The right wing of a small aircraft slides onto two tubes that come out of the fuselage. Between the curved fuselage and the flat wing root a gap remains. The piece that fills it also holds the fuselage half of the wing's electrical connector.

Datum: x forward from the propeller, z up from the thrust line; distances "out" are from the centre plane.

- Wing root at 78 mm out: chord 308 mm, leading edge at x 769, z 35, nose up 4°, wing tip up 0.7°, so that the root face leans in at the top by as much; section 11 % thick, 2 % camber.
- Fuselage side: 56 to 69 mm out, depending on height.
- Tube sleeves, level and square to the centre plane, end 77.5 mm out: 18 mm diameter at x 665, z 38; 12 mm at x 574, z 27.
- Connector: housing 8 mm high, 20 mm wide, 7 mm deep, centred at x 609, z 29, facing the wing.
- The sleeves carry the wing's loads. Plugging in pushes with about 30 N.
- Outdoors, wet grass; 150 a year.

The inner edge has to follow a doubly curved fuselage and the outer end a wing section, with three pockets at fixed places between them. Printed PA12 makes that in one piece without a tool.

The outside continues the wing's section and ends 77.7 mm out, 0.3 mm short of the root, so the wing doesn't jam on it. Toward the fuselage it flares by about 1 mm. The inner edge is cut to the fuselage with a 0.1 mm glue line.

It carries little load, so the skin is 1.1 mm thick, closed by a 1 mm end wall. The sleeves pass through bores of 18.2 and 12.2 mm with 1.2 mm walls. Upright webs, also 1.2 mm, tie these bosses to the skins and stiffen the shallow shell. The connector sits in a pocket of 8.2 × 20.2 mm, where glue takes the 30 N push.

The model, in build123d:

```python
"""Right fairing, in the wing's own frame: the origin lies on the centre plane at the brief's x 769, z 34; x runs forward and 4° up, -y outboard and 0.7° up."""

import functools
import math
from build123d import *

SEAM = 0.09  # half the adhesive line between two formed halves
FIT = 0.1  # adhesive line at printed and laser-cut faces
HULL = [(53, 24.5, -24, 25, 2.0), (82, 30, -42, 36, 2.2), (130, 38, -63, 42, 2.5), (200, 45, -72, 46, 2.6), (300, 52, -73, 51, 2.6), (450, 61, -73, 62, 2.6), (600, 68, -72, 72, 2.6),
        (750, 70, -71, 77, 2.6), (860, 70, -69, 78, 2.6), (950, 67, -66, 76, 2.5), (1010, 60, -60, 70, 2.4), (1055, 48, -48, 57, 2.2), (1082, 34, -32, 40, 2.1), (1096, 21, -18, 24, 2.0)]
HULL_DRAFT = 2  # each half leans in from the seam
SHELL_WALL, SEAM_WALL, CORNER_WALL = 1.12, 1.3, 1.0
WALLS = [(0, SHELL_WALL), (12, SEAM_WALL), (45, CORNER_WALL), (90, SHELL_WALL), (145, CORNER_WALL), (172, SEAM_WALL), (180, SHELL_WALL)]  # turn round the section, wall
WING_AERIAL = (-154, 477)
FOOT_SPIGOT = 10
WING_X, WING_Z, INCIDENCE, DIHEDRAL = 769, 34, 4, 0.7
ROOT_Y = 78
TIP_Y = 800
ROOT_CHORD, TIP_CHORD, TIP_SWEEP = 308, 212, 68
WING_THICKNESS, WING_CAMBER = 0.11, 0.02  # NACA 2411
WING_EDGE = 2.1  # trailing edge of two skins
SKIN_WALL = {1: 1.0, -1: 0.9}
FAIRING = [(46, 2.5), (60, 1.1), (70, 0.3), (ROOT_Y - 0.3, 0)]  # y, flare
MAIN_TUBE, REAR_TUBE = (665, 38), (574, 27)  # x and z in the fuselage
MAIN_JOINER, REAR_JOINER, TUBE_WALL = (16, 520), (10, 460), 1  # diameter, length
MAIN_SLEEVE_D, REAR_SLEEVE_D = MAIN_JOINER[0] + 2 * TUBE_WALL, REAR_JOINER[0] + 2 * TUBE_WALL
WING_DRAINS, DRAIN_D = [(-195, 495), (-181, 764)], 3  # x and y in the lower skin; they also let the closed wing breathe
WING_SCREW_Y = 250
WING_SCREW_DOWN = 16
BUSH_D = 11
WING_PLUG_AT, WING_PLUG_SIZE = (609, 29), (8, 20, 9)
AILERON_FROM, AILERON_TO, AILERON_CHORD, AILERON_LINK_Y, AILERON_HINGE_Z = 555, 775, 44, 665, 5.7
SERVO_WINDOW = (-38, 24, -43, 8)
POD_Y = 460
POD_SENSOR_X = -170
HINGE_GAP = 0.7
END_GAP = 2
AILERON_SERVO = (72, -5.3)
WING_AT = Pos(WING_X, 0, WING_Z) * Rot(X=DIHEDRAL) * Rot(Y=-INCIDENCE)
UP = (0, 0, 1)
DOWN = (0, 0, -1)
AHEAD = (1, 0, 0)
LEFT = (0, 1, 0)
CUT, KEEP = Mode.SUBTRACT, Mode.INTERSECT


def smooth(rows, x):
    """The row at x, on curves that pass through the given rows without overshoot and run on straight past the ends."""
    rates = [[(v - u) / (b[0] - a[0]) for u, v in zip(a, b)] for a, b in zip(rows, rows[1:])]
    slopes = [rates[0], *([2 * p * q / (p + q) if p * q > 0 else 0 for p, q in zip(a, b)] for a, b in zip(rates, rates[1:])), rates[-1]]
    if not rows[0][0] < x < rows[-1][0]:
        k = 0 if x <= rows[0][0] else -1
        return [value + slope * (x - rows[k][0]) for value, slope in zip(rows[k], slopes[k])][1:]
    k = max(i for i, row in enumerate(rows) if row[0] <= x)
    h = rows[k + 1][0] - rows[k][0]
    t = (x - rows[k][0]) / h
    return [(1 + 2 * t) * (1 - t) ** 2 * a + t * (1 - t) ** 2 * h * p + t * t * (3 - 2 * t) * b + t * t * (t - 1) * h * q for a, b, p, q in zip(rows[k], rows[k + 1], slopes[k], slopes[k + 1])][1:]


def steps(start, end, count):
    return [start + (end - start) * k / count for k in range(count + 1)]


def curve(points):
    return Edge.make_spline(points, parameters=list(range(len(points))))


def strip(outer, inner):
    """The closed outline between two curves that run the same way."""
    return Wire([curve(outer), Edge.make_line(outer[-1], inner[-1]), curve(inner[::-1]), Edge.make_line(inner[0], outer[0])])


def facing(origin, way, x_dir=AHEAD):
    """The place at origin whose z points along way."""
    way = Vector(way).normalized()
    x_dir = Vector(x_dir if abs(way.dot(Vector(x_dir))) < 0.99 else UP)
    return Plane(origin, x_dir - way * x_dir.dot(way), way).location


def block(x0, x1, y0, y1, z0, z1, mode=Mode.ADD):
    with Locations(((x0 + x1) / 2, (y0 + y1) / 2, (z0 + z1) / 2)):
        Box(abs(x1 - x0), abs(y1 - y0), abs(z1 - z0), mode=mode)


def round_bar(d, z0, z1, mode=Mode.ADD):
    with Locations((0, 0, (z0 + z1) / 2)):
        Cylinder(d / 2, abs(z1 - z0), mode=mode)


def hull_skin(x, turn):
    half, keel, spine, n = smooth(HULL, x)
    across, up = math.sin(math.radians(turn)), -math.cos(math.radians(turn))
    reach = (abs(across) ** n + abs(up) ** n) ** (-1 / n)
    y = half * reach * across
    return Vector(x, y, (spine + keel) / 2 + ((spine - keel) / 2 - abs(y) * math.tan(math.radians(HULL_DRAFT))) * reach * up)


def hull_normal(x, turn):
    return (hull_skin(x, turn + 0.05) - hull_skin(x, turn - 0.05)).cross(hull_skin(x + 0.1, turn) - hull_skin(x - 0.1, turn)).normalized()


def hull_point(x, turn, depth=0.0):
    """The point of section x that lies depth under the outside. turn: 0 at the keel, 90 at the left flank, 180 at the spine, negative on the right."""
    n = hull_normal(x, turn)
    return hull_skin(x, turn) - Vector(0, n.Y, n.Z) * (depth / (n.Y ** 2 + n.Z ** 2))


def hull_flank(x, depth=0.0, inside=False):
    """The left half of section x, depth under the shell's outside or under its inside."""
    return [hull_point(x, turn, depth + inside * smooth(WALLS, turn)[0]) for turn in steps(0, 180, 16)]


def hull_section(x, depth=0.0):
    left = hull_flank(x, depth)
    return Wire([curve(left), curve([Vector(p.X, -p.Y, p.Z) for p in left[::-1]])])


def hull_stations(start, end, density=19):
    """Sections from start to end, closer together toward nose and tail."""
    spread = lambda x: math.acos(min(max((573 - x) / 528, -1), 1))
    return [573 - 528 * math.cos(a) for a in steps(spread(start), spread(end), max(4, round((spread(end) - spread(start)) * density)))]


@functools.cache
def hull(depth, start, end):
    """The fuselage between two sections, depth under its outside."""
    return Solid.make_loft([hull_section(x, depth) for x in hull_stations(start, end)])


def foil_points(y, lead, trail, thickness, face, depth=0.0, camber=0.0, edge=1.0, lift=0.0, start=0.0, end=1.0):
    """The upper (face 1) or lower (face -1) side of a four-digit section, depth under its outside, from start to end of the chord."""

    def skin(u):
        half = 5 * thickness * (0.2969 * u ** 0.5 - 0.126 * u - 0.3516 * u ** 2 + 0.2843 * u ** 3 - 0.1036 * u ** 4)
        mean = camber * ((0.8 * u - u * u) / 0.16 if u < 0.4 else (0.2 + 0.8 * u - u * u) / 0.36)
        return Vector(lead + (trail - lead) * u, y, lift + (lead - trail) * (mean + face * half) + face * u * edge / 2)

    def under(u):
        way = (skin(u + 1e-5) - skin(u - 1e-5)).normalized() if u > 1e-4 else Vector(0, 0, face)
        return skin(u) - Vector(way.Z, 0, -way.X) * face * depth

    return [under(root * root) for root in steps(start ** 0.5, end ** 0.5, 14)]


def foil(section, y, depth=0.0, start=0.0, end=1.0):
    """The closed outline of a wing, tail or fin section at y."""
    upper, lower = (section(y, face, depth, start, end) for face in (1, -1))
    if start:
        return strip(upper, lower)
    return Wire([curve(upper[::-1] + lower[1:]), Edge.make_line(lower[-1], upper[-1])])


def foil_body(section, stations, depth=0.0, start=0.0, end=1.0):
    return Solid.make_loft([foil(section, y, depth, start, end) for y in stations])


def wing_edges(y):
    """x of the leading and the trailing edge."""
    t = (y - ROOT_Y) / (TIP_Y - ROOT_Y)
    return -TIP_SWEEP * t, -TIP_SWEEP * t - ROOT_CHORD - (TIP_CHORD - ROOT_CHORD) * t


def wing_section(y, face, depth=0.0, start=0.0, end=1.0):
    return foil_points(y, *wing_edges(y), WING_THICKNESS, face, depth, WING_CAMBER, WING_EDGE, 0, start, end)


def wing_point(x, y, face, depth=0.0):
    lead, trail = wing_edges(y)
    return wing_section(y, face, depth, end=(lead - x) / (lead - trail))[-1]


def hinge_place(trailing_edge, chord, start, end, link_y, z):
    """On the hinge line at the pushrod: x ahead, y outboard along the hinge."""
    sweep = math.atan2(trailing_edge(start) - trailing_edge(end), end - start)
    return Pos(trailing_edge(start) + chord - (link_y - start) * math.tan(sweep), link_y, z) * Rot(Z=math.degrees(sweep))


AILERON_AT = hinge_place(lambda y: wing_edges(y)[1], AILERON_CHORD, AILERON_FROM, AILERON_TO, AILERON_LINK_Y, AILERON_HINGE_Z)
AILERON_SPAN = (AILERON_FROM - AILERON_LINK_Y, AILERON_TO - AILERON_LINK_Y)


def tube_place(tube, y):
    """On a joiner's axis, z outboard to the left, x up."""
    return facing((tube[0], y, tube[1]), LEFT, UP)


def on_wing(x, y, face):
    """The place on the upper or lower skin whose z points out."""
    point = wing_point(x, y, face)
    return facing(point, point - wing_point(x, y, face, 1))


WING_SCREW_AT = facing((MAIN_TUBE[0], WING_SCREW_Y, MAIN_TUBE[1] - WING_SCREW_DOWN), DOWN)
AERIAL_AT = on_wing(*WING_AERIAL, 1) * Pos(0, 0, 0.02)


def skin_cuts(face):
    """In plan: the aileron's bay, and in the lower skin the servo's window."""
    with BuildSketch() as cuts:
        with Locations(Location(tuple(AILERON_AT.position)[:2], AILERON_AT.orientation.Z)):
            with Locations((HINGE_GAP - 30, sum(AILERON_SPAN) / 2)):
                RectangleRounded(60, AILERON_TO - AILERON_FROM + 2 * END_GAP, 2.2)
            if face < 0:
                rear, front, inner, outer = SERVO_WINDOW
                with Locations((AILERON_SERVO[0] + (rear + front) / 2, (inner + outer) / 2)):
                    RectangleRounded(front - rear, outer - inner, 3)
    return cuts.sketch


def skin_holes(face, hand):
    """Drilled holes, as on the left wing: the place on the outside and the diameter."""
    if face > 0:
        return [(AERIAL_AT, FOOT_SPIGOT + 0.2)]
    drains = [(on_wing(x, y, -1), DRAIN_D) for x, y in WING_DRAINS]
    return [(WING_AT.inverse() * WING_SCREW_AT * Pos(0, 0, 2.5), BUSH_D + 0.2), *drains] + [(on_wing(POD_SENSOR_X + 30, POD_Y, -1), 6)] * (hand < 0)


def skin(face, hand):
    def outline(y, depth):
        *points, edge = wing_section(y, face, depth)
        return [Vector(p.X, y, face * max(face * p.Z, SEAM)) for p in points] + [Vector(wing_edges(y)[1], y, edge.Z)]

    with BuildPart() as half:
        add(Solid.make_loft([strip(outline(y, 0), outline(y, SKIN_WALL[face])) for y in (ROOT_Y, TIP_Y)]))
        extrude(skin_cuts(face), amount=30, both=True, mode=CUT)
        for place, d in skin_holes(face, hand):
            with Locations(place):
                round_bar(d, -5, 5, CUT)
    return half.part


def root_sockets(start, end, room):
    """Bosses and bores for the two sleeves and the wing's plug, from start to end outboard, inside room."""
    to_wing = WING_AT.inverse()
    high, wide, _ = WING_PLUG_SIZE
    with BuildPart() as bosses:
        for tube, d in ((MAIN_TUBE, MAIN_SLEEVE_D), (REAR_TUBE, REAR_SLEEVE_D)):
            with Locations(to_wing * tube_place(tube, 0)):
                round_bar(d + 2.6, start - 1, end + 1)
                block(-25, 25, -0.6, 0.6, start - 1, end + 1)
        with Locations(to_wing * tube_place(WING_PLUG_AT, 0)):
            block(-high / 2 - 1.2, high / 2 + 1.2, -wide / 2 - 1.2, wide / 2 + 1.2, start - 1, end + 1)
        add(room, mode=KEEP)
    with BuildPart() as bores:
        for tube, d in ((MAIN_TUBE, MAIN_SLEEVE_D), (REAR_TUBE, REAR_SLEEVE_D)):
            with Locations(to_wing * tube_place(tube, 0)):
                round_bar(d + 2 * FIT, start - 2, end + 2)
        with Locations(to_wing * tube_place(WING_PLUG_AT, 0)):
            block(-high / 2 - FIT, high / 2 + FIT, -wide / 2 - FIT, wide / 2 + FIT, start - 2, end + 2)
    return bosses.part, bores.part


@functools.cache
def make_left_fairing():
    """The wing's stub on the fuselage."""
    flared = lambda y, face, depth, start, end: wing_section(y, face, depth - smooth(FAIRING, y)[0], start, end)
    inner, outer = FAIRING[0][0], FAIRING[-1][0]
    bosses, bores = root_sockets(inner, outer, foil_body(flared, steps(inner + 1, outer - 0.5, 4), 0.5, 0.05, 0.9))
    with BuildPart() as fairing:
        add(foil_body(flared, steps(inner, outer, 4)))
        add(foil_body(flared, steps(inner - 1, outer - 1, 4), 1.1, 0.01, 0.96), mode=CUT)
        add(bosses)
        add(bores, mode=CUT)
        add(WING_AT.inverse() * hull(-FIT, WING_X - ROOT_CHORD - 20, WING_X + 20), mode=CUT)
    return fairing.part


left = make_left_fairing()

with BuildPart() as right:
    add(left.mirror(Plane.XZ))

result = right.part
```
